Cables rise through the middle of a robot's turret in a hose of 66 mm outside diameter, and the 116 mm opening round that hose must be closed against grinding chips and oily dust. The hose stands upright on the opening's axis and turns with the turret, so nothing slides. Around the opening is a flat cast face with two M6 threads, 68 mm from the axis on one diagonal, and a steel frame with a 72 mm hole will press the part down on it. On one side a wall of the turret rises 65 mm from the axis. The round foot of a motor pedestal, 176 mm across, also stands up from the face: its centre is 160 mm from the axis, on the side of one thread, 20 degrees from the wall's direction and away from the wall. There is no load beyond the weight of chips; 400 are needed a year.

The part has to seal on a hose that is never quite round or central, so it is a soft sheet: 2 mm NBR, which bears oil. Its hole is 65 mm, 1 mm under the hose, and the rubber stretches to grip it without a clip.

The outline is a 124 mm square with 20 mm corners. Its sides cover the 116 mm opening by 4 mm and stay 3 mm off the wall. The rounded corner beside the pedestal clears its foot by 1.1 mm, so the sheet can't grow on that side. A round sheet large enough to take the screws would run into that wall, while the square's corners have room for them. The two holes are 6.6 mm for M6.

A flat sheet with three holes is laser-cut in one pass and needs no mould.

CAD program (build123d, mm):

```python
"""Tube apron. Grips the foot of the cable hose, and closes the turret's opening round it against chips."""

import math
from collections import namedtuple
from build123d import *

LEFT = (-1, 0, 0)
RIGHT = (1, 0, 0)
FRONT = (0, -1, 0)
BACK = (0, 1, 0)
UP = (0, 0, 1)
Bolts = namedtuple("Bolts", "face spots m grip length")


def facing(way, x=0, y=0, z=0):
    return Plane((x, y, z), x_dir={RIGHT: BACK, LEFT: FRONT, BACK: LEFT}.get(way, RIGHT), z_dir=way)


def polar(r, angle):
    return r * math.cos(math.radians(angle)), r * math.sin(math.radians(angle))


def at_angles(d, angles):
    return [polar(d / 2, a) for a in angles]


def circle_of(d, count, start=0):
    return at_angles(d, [start + 360 * k / count for k in range(count)])


CLEAR = {3: 3.4, 4: 4.5, 5: 5.5, 6: 6.6, 8: 9, 10: 11, 12: 13.5, 20: 22}
COUNTERBORE = {4: 8, 5: 10, 6: 11, 8: 15, 10: 18, 12: 20, 20: 40}
GASKET_T = 2
GASKET_FITTED = 1.6
FOOT_TOP = 300
APRON_W = 124
APRON_CORNER = 20
APRON_GRIP = 1
FRAME_T = 4
APRON_BOLTS = Bolts(facing(UP, z=FOOT_TOP), circle_of(136, 2, 45), 6, FRAME_T + GASKET_FITTED, 16)
HOSE_D = 66
CUT = Mode.SUBTRACT


def rods(plane, spots, d, start, end, mode=Mode.ADD):
    with Locations(*[plane.location * Pos(x, y, (start + end) / 2) for x, y in spots]):
        Cylinder(d / 2, end - start, mode=mode)


def clear_for(bolts, counterbore=0):
    rods(bolts.face, bolts.spots, CLEAR[bolts.m], 0, bolts.grip, CUT)
    if counterbore:
        rods(bolts.face, bolts.spots, COUNTERBORE[bolts.m], bolts.grip, bolts.grip + counterbore, CUT)


def apron_outline():
    with BuildSketch(mode=Mode.PRIVATE) as apron:
        RectangleRounded(APRON_W, APRON_W, APRON_CORNER)
        Circle((HOSE_D - APRON_GRIP) / 2, mode=CUT)
    return apron.sketch


with BuildPart() as apron:
    extrude(apron_outline(), GASKET_T, dir=UP)
    clear_for(APRON_BOLTS._replace(face=Plane.XY))

result = apron.part
```
